Both ends of a cart's steel trough, 186 mm wide inside, are shut by a piece that carries the sensors there. Heights count from the trough's underside; its walls reach 105, and a floor plate on top of them runs 24 mm beyond the trough's end. The sensors' mounting face must stand 30 mm beyond that end. It takes two ultrasonic sensors with M18 barrels and nuts, 50 mm either side of centre at height 38. At the front it also takes a camera holder on two M4 screws, 28 mm either side at height 74, with two camera plugs passing through behind it, 59 mm either side at height 72. M5 screws come from outside through the trough's walls, 12 mm inside its end at heights 62 and 88, where no spanner reaches. The sensors weigh under 0.2 kg. Indoors, 800 a year, one design for both ends.

With so little weight to carry, stiffness for aiming matters more than strength, and 2 mm S235, laser cut and bent into a U, gives it.

The face stands 30 mm out, so its back clears the floor plate's edge by 4 mm and it can rise past the plate to height 112. Two legs, 46 mm high, reach back 54 mm, the last 24 mm of it inside the trough. The U is 185.2 mm wide, which leaves 0.4 mm a side for paint and bending scatter.

Clinch nuts pressed into 6.4 mm holes in the legs take the M5 screws, since nobody can hold a loose nut inside. The ultrasonic barrels get 18.5 mm holes. Two windows, 16 x 22 mm, let the camera plugs through. The rear piece keeps the camera holes unused, so there is a single part to cut and stock.

The model, in build123d:

```python
"""Sensor bracket. Closes the keel, which is the trough: y is the height above the ground, 50 more than from the trough's underside; z points outward from its face."""

from build123d import *

SIDES = (1, -1)  # left, right
PX = (1, 0, 0)
PZ = (0, 0, 1)
BODY_Y = 445
COVER_DEPTH = 70
COVER_IN = 3
RECESS_DEPTH = 8
END_COVER_Y = BODY_Y - COVER_IN - COVER_DEPTH
CAMERA_X = 68
CAMERA_Z = 130
CAMERA_LEAN = 12
SONAR_X = 50
SONAR_Z = 88
SONAR_D = 18
THIN = 2
KEEL_X = 95
KEEL_Y = 374
BRACKET_PLAY = 0.4  # on each side of a bent and coated bracket
SENSOR_BACK = 30
CAMERA_BASE_SCREWS = [(a * 28, 124) for a in SIDES]
SENSOR_Y = END_COVER_Y + COVER_DEPTH - RECESS_DEPTH - SENSOR_BACK  # face of the sensor brackets
SENSOR_SCREWS = [(a * KEEL_X, 12 - KEEL_Y, z) for a in SIDES for z in (112, 138)]


def at(point, z=PZ, x=None):
    """The place of a piece whose own z points along z."""
    return Plane(point, x_dir=x, z_dir=z).location


def outline(corners):
    """A polygon from (x, y) or (x, y, radius) corners."""
    with BuildSketch() as sketch:
        with BuildLine():
            Polyline(*[c[:2] for c in corners], close=True)
        make_face()
        for x, y, radius in (c for c in corners if len(c) == 3):
            fillet(sketch.vertices().sort_by_distance((x, y, 0))[0], radius)
    return sketch.sketch


def folded(line, t):
    """The section of a sheet bent along its middle line, with an inside radius of one thickness."""
    points = [Vector(p) for p in line]
    ways = [(q - p).normalized() for p, q in zip(points, points[1:])]
    edges = {1: [], -1: []}
    for p, before, after in zip(points, ways[:1] + ways, ways + ways[-1:]):
        mitre = Vector(0, 0, 1).cross(before + after) * (t / 2 / (1 + before.dot(after)))
        turn = before.cross(after).Z
        for side, edge in edges.items():
            q = p + mitre * side
            edge.append((q.X, q.Y) if abs(turn) < 1e-6 else (q.X, q.Y, t if turn * side > 0 else 2 * t))
    return outline(edges[-1] + edges[1][::-1])


def mirrored(half):
    return half + [(-c[0], *c[1:]) for c in reversed(half)]


CAMERAS = [Location((a * CAMERA_X, CAMERA_Z), -a * CAMERA_LEAN) for a in SIDES]
SONARS = [(a * SONAR_X, SONAR_Z) for a in SIDES]

x, back = KEEL_X - 1.5 * THIN - BRACKET_PLAY, SENSOR_Y - KEEL_Y + 24
section = Plane.XZ.offset(-125) * folded(mirrored([(x, -back), (x, -THIN / 2)]), THIN)
face = outline(mirrored([(72, 70, 6), (x - 6, 100), (x - 6, 162, 6)]))
with BuildPart() as bracket:
    extrude(section, 23, both=True)
    extrude(face, -THIN)
    with BuildSketch():
        with Locations(SONARS):
            Circle(SONAR_D / 2 + 0.25)
        with Locations(CAMERA_BASE_SCREWS):
            Circle(2.25)
        with Locations([place * Pos(-a * 7, -10) for a, place in zip(SIDES, CAMERAS)]):
            RectangleRounded(16, 22, 3)
    extrude(amount=-THIN, mode=Mode.SUBTRACT)
    with Locations([at((0, z, -y - SENSOR_Y), PX) for _, y, z in SENSOR_SCREWS[:2]]):
        Hole(3.2)

result = bracket.part
```
